Each hook of a hoist needs a gate that a sling pushes open on its way in and that shuts behind it. Distances are from the pivot.

- Pivot: an M4 screw through a lug on the hook. The lug is 4 mm thick with a 6 mm radius.
- On each side of the lug, a sleeve 5 mm long and 8 mm across carries a spring coil of 11.1 mm outside diameter.
- The spring's two free legs, 14 mm long, press on the gate with 135 N mm in all.
- The hook's tip is 52 mm away and about 17 mm thick there. The gate must shut against its inside.
- Opening: 51 degrees, inward.
- Knocks from slings and shackles, outdoor damp; 6,000 a year.

At the pivot the gate has to straddle lug, sleeves and coils, and at the far end it only has to be a finger. So it is a fork that narrows into a solid arm. Lug and sleeves take 14 mm, and the fork is 14.4 mm wide inside, with cheeks of 1.8 mm, 18 mm over all.

Behind the coils a web closes the fork. It slopes by 14 degrees, so the spring's straight legs lie flat on it and don't dig in with their ends. The arm tapers to 8 mm wide and 4 mm thick and ends 54 mm from the pivot, 2 mm past the point where it meets the hook's tip.

Bent sheet could make the fork, but not the solid arm that takes the knocks. Investment casting in C45 gives both in one piece, and only the 4.2 mm pivot hole is drilled.

CAD program (OpenSCAD, mm):

```openscad
// Latch. Along +X from its pivot; a fork with a sloping web behind the spring.

$fn = 96;

PLAY = 0.2;
LATCH_SCREW = 4;
LATCH_L = 52;
LATCH_W = 18;
LATCH_CHEEK = 1.8;
LATCH_WIRE = 1.1;
LATCH_COIL = 5;
WEB_SLOPE = 14;

FORK_W = LATCH_W - 2 * LATCH_CHEEK;
FORK_R = 0.6;
drilled = true;
half = LATCH_W / 2;
eps = 0.1;

function unit(v) = v / norm(v);

// Points of the arc that rounds corner p between its neighbours a and b.
function corner_arc(a, p, b, r, steps = 24) =
    let (
        u = unit(a - p),
        v = unit(b - p),
        h = acos(u * v) / 2,
        c = p + unit(u + v) * r / sin(h),
        s = p + u * r / tan(h) - c,
        start = atan2(s[1], s[0]),
        turn = (u[1] * v[0] - u[0] * v[1] > 0 ? 1 : -1) * (180 - 2 * h)
    )
    [for (i = [0:steps]) c + r * [cos(start + turn * i / steps), sin(start + turn * i / steps)]];

// An outline from (x, y, radius) corners.
module rounded(corners) {
    n = len(corners);
    xy = [for (c = corners) [c[0], c[1]]];
    polygon([
        for (i = [0:n - 1])
            each corner_arc(xy[(i + n - 1) % n], xy[i], xy[(i + 1) % n], corners[i][2])
    ]);
}

// Height of the web's sloping face at x, raised by gap along its normal.
function web(x, gap = 0) =
    (LATCH_COIL + LATCH_WIRE / 2 + gap) / cos(WEB_SLOPE) - x * tan(WEB_SLOPE);

// A prism on a convex outline, with all its edges rounded.
module soft_prism(h, r) {
    hull()
        for (a = [0:7.5:90])
            linear_extrude(height = h - 2 * r * (1 - sin(a)), center = true)
                offset(r = r * cos(a))
                    offset(delta = -r)
                        children();
}

module fork() {
    soft_prism(FORK_W, FORK_R)
        polygon([[-9, -9], [16, -9], [16, web(16)], [-9, web(-9)]]);
    soft_prism(FORK_W, FORK_R)
        polygon([[-9, -9], [8, -9], [8, 9], [-9, 9]]);

    // fillet in the inner corner, where the web's slope meets its end
    translate([8 + FORK_R, web(8 + FORK_R, FORK_R), 0])
        rotate([0, 0, 180])
            rotate_extrude(angle = 90 - WEB_SLOPE)
                hull()
                    for (x = [2, 3], side = [-1, 1])
                        translate([x * FORK_R, side * (FORK_W / 2 - FORK_R)])
                            circle(r = FORK_R);
}

module latch() {
    difference() {
        intersection() {
            linear_extrude(height = 2 * LATCH_W, center = true)
                rounded([
                    [-7, -7, 6],
                    [18, -3.5, 40],
                    [LATCH_L + 2, -2, 1.9],
                    [LATCH_L + 2, 2, 1.9],
                    [-7, 7, 6]
                ]);
            rotate([90, 0, 0])
                linear_extrude(height = 2 * LATCH_W, center = true)
                    polygon([
                        [-8, -half], [20, -half], [27, -5], [LATCH_L + 3, -4],
                        [LATCH_L + 3, 4], [27, 5], [20, half], [-8, half]
                    ]);
        }
        fork($fn = 48);
        if (drilled)
            cylinder(r = (LATCH_SCREW + PLAY) / 2, h = LATCH_W + 2 * eps, center = true);
    }
}

latch();
```
